Each of four joints in a small robot arm has a gearbox, and this is the half that carries the joint itself, at up to 1.2 N m; 240,000 are needed a year. From the joint's axis, with z running inward from the outer face, a 33.7 mm joint gear lies at z = 0.2 to 5.8 and the driven hub outside it, both bored 6.1 to 6.2 mm, with the hub's screw seat at z = -6.2; the output gear's 9.1 mm journal is at (-19.7, -2.6), a fixed 2 mm shaft at (-9.6, -6) starts at z = 6.9, and a 20 mm motor with flats 15 mm apart lies along x from 2 to 27 at y = 4.5, z = 20, its two leads leaving toward the outer face at x = 24.8, y = 1 and 8. The lid meets it at z = 20 with 5 mm posts at (-17, -16), (16.5, -10) and (-3, 13.3), forearm rails lie on its sides at y = ±21 with M2.6 screws at x = -11 and 4.5, z = 14.5, and wrist cheeks are screwed on at (-22.5, ±16).

I split the box at the motor's axis, so that motor, shafts and inner gears all drop in from one side. ABS, injection moulded, with 1.6 mm walls. Left solid from z = 0 to 7.6, the four corners between the round recess and the side walls, near x = ±13, y = ±18, would be up to 6.3 mm thick, and would sink and slow every shot. So they are cored from the outer face to z = 6, leaving 1.6 mm round the recess, at the side walls, round the screw holes and at x = -16, where the core would otherwise break through into the box. The cores end at x = ±9, before their steel tapers to a knife edge. There and beside the holes at (13, ±17) up to 3.5 mm is left, which cools in about a third of the time that 6.3 mm takes.

The joint gear gets a recess 37.6 mm wide and 6 mm deep in the outer face, with a 6 mm pivot boss rising from its floor and 6.5 mm out of the face. Gear and hub then run on one moulded pivot, held by a screw in its end. A collar in the recess floor, bored 9.3 mm, is the output gear's bearing. The fixed shaft is pressed into a 1.97 mm seat.

Ribs carry the motor's flat at z = 12.5 and stop it from turning.

The rail screws carry the forearm, so they go into steel nuts, which stand on edge in pockets behind the side walls. Their holes lie half in this piece, at the foot of a notch that the lid fills. That way the side holes need no slides in the mould.

The part in CadQuery (millimetres):

```python
"""Gearbox housing."""

import math
import cadquery as cq

DRAFT, LEAD_IN = 0.6, 0.3
WALL, THIN = 1.8, 1.6
PILOT = 2.1
CLEAR = 2.9
HEAD_ROOM = 5.4
NUT_FLATS, NUT_THICK = 5, 2
PLAY = 0.2
SHAFT_SEAT = 1.97
FIRST_SHAFT_Z = 6.9
GEAR_FACE = 2
GREY_PINION = 4.7
GEAR_GAP = 0.4
END_PLAY = 0.1
SHAFT_SPACING, WORM_SPACING, OUTPUT_SPACING, OUTPUT_ANGLE = 10.7, 10.5, 19.87, 187.5
JOURNAL_D = 9.1
MOTOR_FLAT = 15
MOTOR_NOSE = (6, 1.6)
MOTOR_TAIL = (10, 2)
BOX_R, BOX_REAR_CENTRE, BOX_HALF, BOX_SEAM, BOX_THICK = 31.5, -8.5, 21, 20, 29
BOX_MID = BOX_THICK / 2
BAY_END, BAY_HALF, BAY_FLOOR = 29, 12, 8
CORNER_BLEND, FACE_BLEND = 1.5, 0.6
MOTOR_X, MOTOR_Y = 2, 4.5
RECESS_D, RECESS_DEPTH, PIVOT_D, PIVOT_RISE = 37.6, 6, 6, 6.5
BOX_SCREWS, BOX_SCREW_SEAT, POST_FOOT = [(-17, -16), (16.5, -10), (-3, 13.3)], 10.4, 12.2
FRONT_HOLES, REAR_HOLES = [(-22.5, -16), (-22.5, 16)], [(13, -17), (13, 17)]
NUT_XS, NUT_WALL_TOP, NOTCH, CHEEK_PILOT = (-11, 4.5), BOX_MID + 2.5, (-14.5, 8), 6.6
WIRE_SLOT = (23.3, 27, -2.5, 11.5)
OUTPUT_AT = (OUTPUT_SPACING * math.cos(math.radians(OUTPUT_ANGLE)), OUTPUT_SPACING * math.sin(math.radians(OUTPUT_ANGLE)))
FIRST_AT = (OUTPUT_AT[0] + math.sqrt(SHAFT_SPACING**2 - (MOTOR_Y - WORM_SPACING - OUTPUT_AT[1]) ** 2), MOTOR_Y - WORM_SPACING)
BROWN_Z = BOX_SEAM - GEAR_FACE / 2
UPPER_Z = BROWN_Z - GEAR_GAP - GEAR_FACE
LOWER_Z = UPPER_Z - GEAR_GAP - GEAR_FACE
FIRST_BOSS_TOP = LOWER_Z - GREY_PINION - END_PLAY
ORIGIN, SIDES = (0, 0), (-1, 1)


def bar(x0, x1, y0, y1, z0, z1, r=0, draft=DRAFT):
    """A block from height z0 to z1. It narrows by the draft on its way."""
    sketch = cq.Sketch().rect(abs(x1 - x0), abs(y1 - y0))
    if r:
        sketch = sketch.vertices().fillet(r)
    plane = cq.Plane(((x0 + x1) / 2, (y0 + y1) / 2, z0), (1, 0, 0), (0, 0, math.copysign(1, z1 - z0)))
    return cq.Workplane(plane).placeSketch(sketch).extrude(abs(z1 - z0), taper=draft)


def spin(profile, *places):
    """Revolves an (r, z) profile about z, at each place."""
    points = list(dict.fromkeys(profile))
    solid = cq.Workplane("XZ").polyline(points).close().revolve(360, (0, 0, 0), (0, 1, 0)).val()
    return cq.Workplane("XY").pushPoints(list(places or [ORIGIN])).eachpoint(lambda loc: solid.moved(loc))


def post(d, z0, z1, *places, lead=0, draft=DRAFT):
    """A round boss, d across at its foot z0, with a lead-in at its tip."""
    way, r = math.copysign(1, z1 - z0), d / 2 - abs(z1 - z0) * math.tan(math.radians(draft))
    return spin([(0, z0), (d / 2, z0), (r, z1 - way * lead), (r - lead, z1), (0, z1)], *places)


def bore(d, z0, z1, *places, lead=0, draft=0):
    """A hole, d across at its mouth z0, with a lead-in there."""
    way, r = math.copysign(1, z1 - z0), d / 2 - abs(z1 - z0) * math.tan(math.radians(draft))
    return spin([(0, z0), (d / 2 + lead, z0), (d / 2, z0 + way * lead), (r, z1), (0, z1)], *places)


def pilot(d, z0, z1, *places):
    """A cored hole for a tapping screw, d across at half its depth."""
    return bore(d + abs(z1 - z0) * math.tan(math.radians(DRAFT)), z0, z1, *places, lead=0.2, draft=DRAFT)


def notch(centre, width, z0, z1, draft=2):
    """The profile of a slot that is open at z0, width across at its end z1."""
    wide = width / 2 + abs(z1 - z0) * math.tan(math.radians(draft))
    return [(centre - wide, z0), (centre + wide, z0), (centre + width / 2, z1), (centre - width / 2, z1)]


def gearbox_plan(inset, z0, z1):
    """The gearbox's plan with sharp corners, as a drafted block."""
    d, half = 2 * (BOX_R - inset), BOX_HALF - inset
    block = bar(-d, d, -half, half, z0, z1)
    return block.intersect(post(d, z0, z1)).intersect(post(d, z0, z1, (BOX_REAR_CENTRE, 0)))


def gearbox_outside():
    reach = math.sqrt(BOX_R**2 - BOX_HALF**2)
    front, rear = -reach, BOX_REAR_CENTRE + reach
    plan = (
        cq.Sketch()
        .segment((front, -BOX_HALF), (rear, -BOX_HALF))
        .arc((rear, -BOX_HALF), (BOX_REAR_CENTRE + BOX_R, 0), (rear, BOX_HALF))
        .segment((rear, BOX_HALF), (front, BOX_HALF))
        .arc((front, BOX_HALF), (-BOX_R, 0), (front, -BOX_HALF))
        .assemble()
        .vertices()
        .fillet(CORNER_BLEND)
    )
    seam = cq.Plane((0, 0, BOX_SEAM), (1, 0, 0), (0, 0, -1))
    return cq.Workplane(seam).placeSketch(plan).extrude(BOX_SEAM, taper=DRAFT)


def bay(inset, z0, z1):
    return bar(10, BAY_END - inset, MOTOR_Y - BAY_HALF + inset, MOTOR_Y + BAY_HALF - inset, z0, z1, r=2.5 - inset)


def motor_seat(d, x0, x1):
    return cq.Workplane("YZ", origin=(x0, MOTOR_Y, BOX_SEAM)).circle(d / 2).extrude(x1 - x0)


def make_gearbox_housing():
    deck, motor_bed, inner = RECESS_DEPTH + THIN, BOX_SEAM - MOTOR_FLAT / 2, BOX_HALF - THIN
    housing = (
        gearbox_outside()
        .faces("<Z").edges().fillet(FACE_BLEND)
        .union(bay(0, BOX_SEAM, BAY_FLOOR))
        .cut(gearbox_plan(THIN, BOX_SEAM, THIN))
        .cut(bay(THIN, BOX_SEAM, BAY_FLOOR + THIN))
    )

    # Raised floor over the joint gear, collar for the output gear, bosses
    floor = (
        bar(-16, 16, -BOX_HALF, BOX_HALF, THIN, deck)
        .union(post(RECESS_D + 2 * THIN, THIN, deck))
        .intersect(gearbox_plan(0.8, THIN, deck))
    )
    housing = (
        housing.union(floor)
        .union(post(JOURNAL_D + 2 * WALL + 0.4, THIN, deck, OUTPUT_AT))
        .union(post(5.4, THIN, CHEEK_PILOT + 1.3, *FRONT_HOLES))
        .union(post(5.4, THIN, 7.5, *REAR_HOLES))
        .union(post(7.8, THIN, POST_FOOT + 0.7, *BOX_SCREWS))
        .union(post(5, deck, FIRST_BOSS_TOP, FIRST_AT))
    )

    # Motor cradle
    for x, y0, y1, top in ((MOTOR_X - 0.8, -inner - 0.5, inner + 0.5, motor_bed), (MOTOR_X + 5.6, -inner - 0.5, inner + 0.5, motor_bed),
                           (MOTOR_X - 0.8, MOTOR_Y - 6.5, MOTOR_Y + 5, BOX_SEAM)):
        housing = housing.union(bar(x - 0.75, x + 0.75, y0, y1, deck, top))
    housing = (
        housing.union(bar(19.4, 21.9, MOTOR_Y - 7, MOTOR_Y + 3, THIN, motor_bed))
        .cut(motor_seat(MOTOR_NOSE[0] + 0.1, MOTOR_X - 2, MOTOR_X + 1))
        .cut(motor_seat(MOTOR_TAIL[0] + 0.1, BAY_END - 3, BAY_END + 1))
    )

    # Four nuts stand on edge behind a notch in each side wall
    for side in SIDES:
        a, b = side * (inner - NUT_THICK - 0.15), side * (inner + 0.05)
        for x in NUT_XS:
            housing = (
                housing.union(bar(x - 4.7, x + 4.7, side * (inner - 3.3), side * (inner + 0.8), deck, NUT_WALL_TOP))
                .cut(bar(x - NUT_FLATS / 2 - 0.1, x + NUT_FLATS / 2 + 0.1, a, b, BOX_MID, BOX_MID - 2.1, draft=0))
                .cut(bar(x - NUT_FLATS / 2 - 0.15, x + NUT_FLATS / 2 + 0.15, a - side * 0.05, b, NUT_WALL_TOP, BOX_MID))
                .cut(bar(x - 1.4, x + 1.4, a, b, BOX_MID - 2.1, deck))
                # room for the screws' tips
                .cut(bar(x - 1.6, x + 1.6, side * (inner - 3.6), a + side * 0.5, NUT_WALL_TOP, BOX_MID - 1.6))
            )
        side_notch = (
            cq.Workplane("XZ", origin=(0, side * (inner - 0.5), 0))
            .polyline(notch(sum(NOTCH) / 2, NOTCH[1] - NOTCH[0], BOX_SEAM, BOX_MID))
            .close()
            .extrude(-side * (BOX_HALF + 1 - (inner - 0.5)))
        )
        nut_screw_holes = (
            cq.Workplane("XZ", origin=(0, side * (BOX_HALF - 2), 0))
            .pushPoints([(x, BOX_MID) for x in NUT_XS])
            .circle(CLEAR / 2)
            .extrude(-side * 3)
        )
        housing = housing.cut(side_notch).cut(nut_screw_holes)

    # Gear face
    housing = housing.cut(bore(RECESS_D, 0, RECESS_DEPTH, lead=LEAD_IN, draft=DRAFT))
    # Cores in the four corners outside the recess; they end at x = -9 and 9, before their steel gets too thin
    corners = (
        bar(THIN - 16, -9, WALL - BOX_HALF, BOX_HALF - WALL, 0, RECESS_DEPTH)
        .union(bar(9, REAR_HOLES[0][0], WALL - BOX_HALF, BOX_HALF - WALL, 0, RECESS_DEPTH))
        .cut(post(RECESS_D + 2 * THIN, 0, RECESS_DEPTH, draft=-DRAFT))
        .cut(post(HEAD_ROOM + 2 * THIN, 0, RECESS_DEPTH, BOX_SCREWS[0], draft=-DRAFT))
        .cut(post(PILOT + 2 * THIN, 0, RECESS_DEPTH, *REAR_HOLES, draft=-DRAFT))
    )
    return (
        housing.cut(corners)
        .union(post(PIVOT_D, RECESS_DEPTH, -PIVOT_RISE, lead=LEAD_IN))
        .cut(pilot(PILOT, -PIVOT_RISE, RECESS_DEPTH - 1))
        .cut(bore(JOURNAL_D + PLAY + 0.15, 0, RECESS_DEPTH, OUTPUT_AT, draft=DRAFT))
        .cut(bore(JOURNAL_D + PLAY, deck, RECESS_DEPTH, OUTPUT_AT, lead=0.15))
        .cut(bore(HEAD_ROOM, 0, BOX_SCREW_SEAT, *BOX_SCREWS, draft=DRAFT))
        .cut(bore(CLEAR, BOX_SCREW_SEAT, POST_FOOT, *BOX_SCREWS))
        .cut(bore(4.9, POST_FOOT + 0.7, POST_FOOT, *BOX_SCREWS, lead=LEAD_IN))
        .cut(bore(5.5, NUT_WALL_TOP, POST_FOOT + 0.7, BOX_SCREWS[0]))
        .cut(pilot(PILOT, 0, CHEEK_PILOT, *FRONT_HOLES))
        .cut(pilot(PILOT, 0, 6, *REAR_HOLES))
        .cut(bore(SHAFT_SEAT, FIRST_BOSS_TOP, FIRST_SHAFT_Z, FIRST_AT, lead=LEAD_IN))
        .cut(bar(*WIRE_SLOT, BAY_FLOOR + THIN, BAY_FLOOR, draft=0))
    )


result = make_gearbox_housing()
```
